A 443 mm wide instrument case has to be held in a 19-inch rack whose opening is 450 mm. We need the piece on each side that reaches from case to rack and also carries a pull handle. Ideally left and right are the same part, 800 a year.

Take the case's front plane, its side face and mid-height as datum.
- Rack: M6 screws 11.05 mm out from the side face, at ±28.58 mm; overall front 482.6 x 132.5 mm. The rack's face lies flat against the back of this part.
- Case: M4 countersunk screws into the side, 15.5 and 34.5 mm behind the front, at ±59 mm.
- Handle: 8 mm rod ends tapped M4, 8.5 mm out, at ±58 mm.

The handle may be pulled forward with 210 N. The case is slid in by hand, often not quite straight.

An angle does the job: one leg along the case, one flange in front of the rack. I saw it from a 6063-T6 extrusion, 132.5 mm long, then mill the slots and countersink the holes.

The gap beside the case is 3.5 mm, so the leg is 3 mm thick and leaves 0.5 mm. It is 45 mm deep, to take both pairs of case screws. Its last 6 mm taper to 0.5 mm, which guides a crooked case into the opening.

The flange is 19.8 mm wide and 4 mm thick. Its slots are 10.3 x 6.8 mm, so M6 screws have some sideways play. The handle screws are countersunk from behind, because a raised head would hold the flange off the rack. The four case screws share the 210 N pull at about 53 N each. All holes are symmetrical about mid-height, so one part turned over fits either side.

The model, in OpenSCAD:

```openscad
// Rack ear.

$fn = 96;

WIDTH = 443;
HEIGHT = 132.5;
MID = HEIGHT / 2;
PANEL_T = 2.5;
PORT_Y = [13, 32];
PORT_DROP = 7.25;
// IEC 60297 rack, 3U
RACK_W = 482.6;
RACK_HOLES = [465.1, 57.15];
RACK_SLOT = [10.3, 6.8];
// leg, thicknesses and lead-in
EAR_W = (RACK_W - WIDTH) / 2;
EAR_FACE = 4;
EAR_LEG = 45;
EAR_T = 3;
EAR_LEAD = [2.5, 6];
HANDLE_SPAN = 116;
HANDLE_X = 8.5;
CLEAR = 4.5;  // M4
SUNK = 8.4;
EAR_SLOTS = [for (s = [-1, 1]) [(RACK_HOLES[0] - WIDTH) / 2, s * RACK_HOLES[1] / 2]];
EAR_HOLES = [for (y = PORT_Y, t = [-1, 1]) [-PANEL_T - y, t * (MID - PORT_DROP)]];
HANDLE_FEET = [for (s = [-1, 1]) [HANDLE_X, s * HANDLE_SPAN / 2]];
eps = 0.01;

module ear_section() {
    translate([0, -EAR_FACE]) square([EAR_W, EAR_FACE]);
    polygon([
        [0, 0],
        [0, -EAR_LEG],
        [EAR_T - EAR_LEAD[0], -EAR_LEG],
        [EAR_T, EAR_LEAD[1] - EAR_LEG],
        [EAR_T, 0]
    ]);
}

module slot(size) {
    hull()
        for (s = [-1, 1])
            translate([s * (size[0] - size[1]) / 2, 0]) circle(d = size[1]);
}

// Sunk from z = 0 downwards, 90 degree head
module countersunk_hole(thickness) {
    sink = (SUNK - CLEAR) / 2;
    translate([0, 0, -thickness - eps])
        cylinder(h = thickness + 2 * eps, d = CLEAR);
    translate([0, 0, -sink])
        cylinder(h = sink + eps, d1 = CLEAR, d2 = SUNK + 2 * eps);
}

module ear() {
    difference() {
        linear_extrude(height = HEIGHT, center = true) ear_section();

        for (p = EAR_SLOTS)
            translate([p[0], eps, p[1]])
                rotate([90, 0, 0])
                    linear_extrude(height = EAR_FACE + 2 * eps) slot(RACK_SLOT);

        for (p = EAR_HOLES)
            translate([EAR_T, p[0], p[1]])
                rotate([0, 90, 0]) countersunk_hole(EAR_T);

        for (p = HANDLE_FEET)
            translate([p[0], -EAR_FACE, p[1]])
                rotate([90, 0, 0]) countersunk_hole(EAR_FACE);
    }
}

ear();
```
